Design the barrel of the air cylinder that hoists our panels; we need 150 a year. Measure from its head end. The piston is 50 mm long, sealed for a 130 mm bore, and travels 375 mm. Its near face comes to 137 mm from the head end at one stop; at the other, 26 mm must remain beyond its far face for buffers and cap. Each end takes a cap with a 129.8 mm spigot, 16 mm long. The cap's O-ring stands at 131.2 mm before it enters, and the piston seal at 130.8 mm.

Six screws draw each cap on. They pull on a loose ring of 140.6 mm bore, whose near face lies 15 mm from the barrel's end. The barrel must hold that ring against 15 kN. Pressure can reach 7 bar. Keep it light, as it hangs overhead.

The lengths add up to 137 + 375 + 50 + 26 = 588 mm. I take drawn aluminium cylinder tube, 130 mm inside and 140 mm outside, so only the ends need turning. The outside slips through the loose rings with 0.6 mm to spare. It is anodised, which gives the seals a hard surface to run on.

Each end has a groove 12.5 mm in, 2.65 mm wide and 137 mm at its root. A 2.5 mm retaining ring in it puts its inner face at the 15 mm asked for. The groove's shoulder has 653 mm², so 15 kN presses it with 23 MPa. Under the groove 3.5 mm of wall remains, and 7 bar stresses it with 0.7 x 130 / (2 x 3.5) = 13 MPa.

The bore opens to 132 mm over the last 3 mm at each end. Both the O-ring and the piston seal enter there without meeting a sharp edge.

CAD program (CadQuery, mm):

```python
"""Barrel."""

import cadquery as cq

BARREL_D, BARREL_L, BORE = 140, 588, 130
SNAP_ROOT = 137
SNAP_AT = 12.5
SNAP_W = 2.65


def turned(outline):
    """Revolves (radius, z) corners about z."""
    return cq.Workplane("XZ").polyline(outline).close().revolve(360, (0, 0), (0, 1))


def groove(root, outside, start, width):
    return turned([(root / 2, start), (outside / 2 + 1, start), (outside / 2 + 1, start + width), (root / 2, start + width)])


BARREL_OUTSIDE = [(BARREL_D / 2 - 0.5, 0), (BARREL_D / 2, 0.5), (BARREL_D / 2, BARREL_L - 0.5), (BARREL_D / 2 - 0.5, BARREL_L)]
BARREL_INSIDE = [(BORE / 2 + 1, 0), (BORE / 2, 3), (BORE / 2, BARREL_L - 3), (BORE / 2 + 1, BARREL_L)]

barrel = turned(BARREL_OUTSIDE + BARREL_INSIDE[::-1])
for z in (SNAP_AT, BARREL_L - SNAP_AT - SNAP_W):
    barrel = barrel.cut(groove(SNAP_ROOT, BARREL_D, z, SNAP_W))

result = barrel
```
